A short water line is wanted between a hand valve and the coupling behind it; two per bench, 40 a year. Measure along the line from the valve's middle. The valve's socket floor is at 31 mm and the coupling's inner stop at 201 mm. Both are PVC solvent-cement sockets for 21.3 mm pipe, 22 mm deep. Between them the line passes through a fixed bracket with a 22.5 mm hole, at 62 to 75 mm. Plant water is cold, at up to 4 bar, but the line should match the valves' 10 bar. Flow is 19 l/min. The operator may push the valve handle with 80 N, 43 mm from its axis, and the line helps to hold the valve still. Acid splashes reach it.

Cemented PVC sockets call for PVC pipe, and it shrugs off the splashes. The length is 201 − 31 = 170 mm, which fills both sockets to their floors.

The wall is my choice. I take 1/2 in schedule 80, 3.7 mm thick. At 10 bar the hoop stress is 1 × (21.3 − 3.7) / (2 × 3.7) = 2.4 MPa. The handle's 3.4 N·m, if this pipe took it all, would bend it with 4.4 MPa. Both are low for PVC in cold water. The 13.9 mm bore passes 19 l/min at 2.1 m/s.

It is sawn from stock with square ends and deburred, so that no swarf reaches the valve seats. Sharp outer edges would scrape the cement off the socket walls, so each end has a bevel 2 mm long at 15°. It takes 0.54 mm off the wall at the tip and leaves 20 mm of full diameter in each socket. Otherwise it stays a plain tube: the bracket's 1.2 mm of play lets it slide through before cementing.

The part in CadQuery (millimetres):

```python
"""Feed pipe, along z from its own end: z = 0 is at the coupling's inner stop, 201 mm from the valve's middle, and z runs toward the valve.

The X values are measured from the bench's front.
"""

import cadquery as cq

RISER_X = 914
FILL_OD, FILL_WALL, FILL_SOCKET = 21.3, 3.7, 22  # 1/2 in
BEVEL_L, BEVEL_DEPTH = 2, 0.54  # 15 degrees, so that the ends don't scrape the cement off the sockets
FILL_VALVE_LENGTH = 106
STOP = 4
VALVE_X = 720
FEED_COUPLING_L = 2 * FILL_SOCKET + STOP
FEED_PROUD = 15
FEED_X = RISER_X - FEED_PROUD + FEED_COUPLING_L / 2

valve_lay = FILL_VALVE_LENGTH / 2 - FILL_SOCKET
length = FEED_X - STOP / 2 - VALVE_X - valve_lay

outer, inner = FILL_OD / 2, FILL_OD / 2 - FILL_WALL

# Half the tube's section, turned about z
result = (
    cq.Workplane("XZ")
    .polyline([
        (inner, 0),
        (outer - BEVEL_DEPTH, 0),
        (outer, BEVEL_L),
        (outer, length - BEVEL_L),
        (outer - BEVEL_DEPTH, length),
        (inner, length),
    ])
    .close()
    .revolve(360, (0, 0, 0), (0, 1, 0))
)
```
